- Closes the propeller end of an oil-filled thruster and carries the shaft's after bearing and seal.
- Datum: the pod tube's end face, outward positive.
- Tube: 50.8 mm outside, 44.5 mm bore, opened to 45.6 mm for the first 7.5 mm. Its cone ends at −9.3. Six M3 radial screws at −5.
- Bearing: 10 × 22 × 6 mm, from −16 to −10, pushed outward by a 49 N spring. It must slide in by hand.
- Lip seal: 10 × 16 × 4 mm, from +21 to +25, fitted from inside.
- O-ring: 41 × 2 mm, centred at −12.
- Propeller hub: 20 mm across, its face at +30. Water must flow smoothly to it.
- Thrust: 38 N either way. The pod is evacuated before oil goes in, so 1 bar pushes the seal inward.
- Seawater. Six a year.

The shaft needs bearing and seal on one axis, so I turn both seats in one chucking, from 316 stainless for the seawater.

- Astern thrust adds to the spring: 38 + 49 = 87 N on the bearing's shoulder, under 1 MPa. Ahead, the spring's 49 N still outweighs the thrust.
- The seal rests against a 3 mm lip toward the sea. Under vacuum, 1 bar on its 123 mm² pushes it inward with 12 N, so a groove 17.8 mm across takes a retaining ring 0.4 mm behind it.
- The bore up to that groove is 17 mm, so the 16 mm seal passes freely. A 30 degree lead-in then squeezes it.
- The O-ring's groove has a 41.3 mm root, for a 20% squeeze.
- The spigot is 45.5 mm across under the screws and 44.4 mm beyond, as the tube's mouth is stepped.
- Outside, a curve runs from 50.8 mm down to the hub's 20 mm and ends 2 mm short of it.

The model, in build123d:

```python
"""Tail cap. z runs outward along the shaft; the pod tube's end face, the brief's datum, lies at z = 27 (POD_TO)."""

import math
from typing import NamedTuple
from build123d import *

LEAD_IN = 0.5
POD_D, POD_BORE, POD_FROM, POD_TO = 50.8, 44.5, -91, 27
TAIL_Z = 55
SPIGOT_L = 16
POD_MOUTH_D, POD_MOUTH_L = 45.6, 7.5  # the O-rings pass the screw holes unsqueezed, and meet a 17 degree cone behind them
POD_SCREW_Z, POD_SCREW_ANGLES, SADDLE_ANGLES = (-86, 22), (-90, -30, 30, 90), (150, 210)
SEAL_D, SEAL_W, SEAL_LEAD, SEAL_LEAD_ANGLE = 16, 4, 0.4, 30  # the lip seal of each motor's shaft, and its lead-in
SEAL_RELIEF_D, SEAL_RING, SEAL_GROOVE_W = 17, (14.5, 17.8, 1), 1.1  # a spiral ring (bore, outside, thickness) in a DIN 472 groove holds the seal in against the sea
H6 = 0.005
COARSE = {2.5: 0.45, 3: 0.5, 4: 0.7, 5: 0.8, 6: 1, 8: 1.25, 10: 1.5}
DOWN, UP = (0, 0, -1), (0, 0, 1)


def polar(radius, angle, about=(0, 0)):
    return about[0] + radius * math.cos(math.radians(angle)), about[1] + radius * math.sin(math.radians(angle))


class Bulge(NamedTuple):
    """Between two corners of an outline: an arc of this radius, which bulges to the right."""
    radius: float


def outline(corners, plane=Plane.XY):
    """A face through corners (x, y). A third number rounds that corner, or chamfers it if negative."""
    points = [c for c in corners if not isinstance(c, Bulge)]
    bulges = {sum(not isinstance(c, Bulge) for c in corners[:k]) - 1: b.radius for k, b in enumerate(corners) if isinstance(b, Bulge)}
    edges, ends = [], []
    for k, corner in enumerate(points):
        p, size = Vector(*corner[:2]), corner[2] if len(corner) > 2 else 0
        u, v = ((Vector(*points[n % len(points)][:2]) - p).normalized() for n in (k - 1, k + 1))
        half = math.radians(u.get_angle(v)) / 2
        back = size / math.tan(half) if size > 0 else -size
        ends.append((p + u * back, p + v * back))
        if size > 0:
            edges.append(Edge.make_three_point_arc(ends[k][0], p + (u + v).normalized() * (size / math.sin(half) - size), ends[k][1]))
        elif size < 0:
            edges.append(Edge.make_line(*ends[k]))
    for k in range(len(points)):
        a, b = ends[k][1], ends[(k + 1) % len(points)][0]
        if k in bulges:
            rise = math.copysign(abs(bulges[k]) - math.sqrt(max(bulges[k] ** 2 - (b - a).length ** 2 / 4, 0)), bulges[k])
            edges.append(Edge.make_three_point_arc(a, (a + b) / 2 + (b - a).normalized().cross(Vector(UP)) * rise, b))
        elif (b - a).length > 1e-6:
            edges.append(Edge.make_line(a, b))
    face = Face(Wire(edges))
    return plane * (face if face.normal_at().Z > 0 else -face)


def section(profile):
    """The half section (radius, z) of a round piece."""
    return outline(profile, Plane.XZ)


class Bore(NamedTuple):
    """A hole that enters at a point. depth: of its full diameter, or of its thread; sink: the diameter of a countersink or chamfer; seat: a counterbore (diameter, depth)."""
    at: tuple
    d: float
    depth: float
    along: tuple = DOWN
    blind: bool = False
    pitch: float = 0
    sink: float = 0
    seat: tuple = ()
    floor: bool = False  # it ends in a flat floor

    @property
    def mouth(self):
        return self.seat[0] if self.seat else self.d

    def led_in(self, size=LEAD_IN):
        return self._replace(sink=self.mouth + 2 * size)

    @property
    def drill(self):
        return round((self.d - self.pitch) * 20) / 20

    @property
    def drilled(self):
        return self.depth + 2 * self.pitch * self.blind


def tapped(at, d, depth, along=DOWN, blind=True, pitch=None):
    return Bore(at, d, depth, along, blind, pitch or COARSE[d])


def radial(radius, angle, z):
    """The point on a round piece's side, and the way in from there."""
    return {"at": (*polar(radius, angle), z), "along": (*polar(-1, angle), 0)}


def holes(bores):
    """The solids that these holes take away."""
    cutters = []
    for b in bores:
        mouth = [(b.sink / 2, 0), (b.mouth / 2, (b.sink - b.mouth) / 2)] if b.sink else [(b.mouth / 2, 0)]
        mouth += [(b.mouth / 2, b.seat[1]), (b.d / 2, b.seat[1])] if b.seat else []
        core = [(b.drill / 2, b.depth), (b.drill / 2, b.drilled)] if b.pitch and b.blind else []
        wall = [(0, -1), (mouth[0][0], -1), *mouth, (b.d / 2, b.depth), *core, (0, b.drilled + 0.3 * b.drill * b.blind)]
        cutters.append(Solid.revolve(section(wall), 360, Axis.Z).moved(Plane(b.at, z_dir=b.along).location))
    return cutters


def groove(radius, root, start, width):
    """The corners of a square groove, in the order of travel."""
    return [(radius, start), (root, start), (root, start + width), (radius, start + width)]


POD_R, SPIGOT_R, STEP_R = POD_D / 2, POD_BORE / 2 - 0.05, POD_MOUTH_D / 2 - 0.05


def spigot_step(shoulder, inward):
    """The part of a cap's spigot that lies under its screws."""
    return [(STEP_R, shoulder), (STEP_R, shoulder + inward * (POD_MOUTH_L - 0.2)), (SPIGOT_R, shoulder + inward * (POD_MOUTH_L + 0.8))]


SHOULDERS = POD_FROM + SPIGOT_L, POD_TO - SPIGOT_L  # the bearings' inner faces
POD_RING_Z, POD_GROOVE = (SHOULDERS[0] - 4, SHOULDERS[1] + 4), (POD_BORE / 2 - 1.6, 2.7)
POD_SEAT_R = 11 + H6
NOSE_HOLES, TAIL_HOLES = ([tapped(d=3, depth=7.5, **radial(STEP_R, a, z)) for a in POD_SCREW_ANGLES + SADDLE_ANGLES] for z in POD_SCREW_Z)


def seal_gland(seal, shoulder):
    """From a shaft seal's floor to its bearing's shoulder: bore, lead-in, the ring's groove, and the relief through which the seal goes in."""
    mouth = SEAL_D / 2 + SEAL_LEAD * math.tan(math.radians(SEAL_LEAD_ANGLE))
    return [(SEAL_D / 2, seal + SEAL_W), (SEAL_D / 2, seal), (mouth, seal - SEAL_LEAD),
            *groove(SEAL_RELIEF_D / 2, SEAL_RING[1] / 2, seal - SEAL_LEAD, -SEAL_GROOVE_W)[1:], (SEAL_RELIEF_D / 2, shoulder, -0.3)]


SEAL_Z = TAIL_Z - 7
TAIL_PROFILE = [(POD_SEAT_R, SHOULDERS[1], -0.4), (SPIGOT_R, SHOULDERS[1], -0.6),
                *groove(SPIGOT_R, POD_GROOVE[0], POD_RING_Z[1] - POD_GROOVE[1] / 2, POD_GROOVE[1]),
                *spigot_step(POD_TO, -1)[::-1], (POD_R, POD_TO, -0.3), (POD_R, POD_TO + 2), Bulge(36), (10, TAIL_Z), (5.5, TAIL_Z),
                (5.5, SEAL_Z + SEAL_W), *seal_gland(SEAL_Z, SHOULDERS[1] + 6), (POD_SEAT_R, SHOULDERS[1] + 6)]

with BuildPart() as cap:
    revolve(section(TAIL_PROFILE), Axis.Z)
    add(holes(TAIL_HOLES), mode=Mode.SUBTRACT)

result = cap.part
```
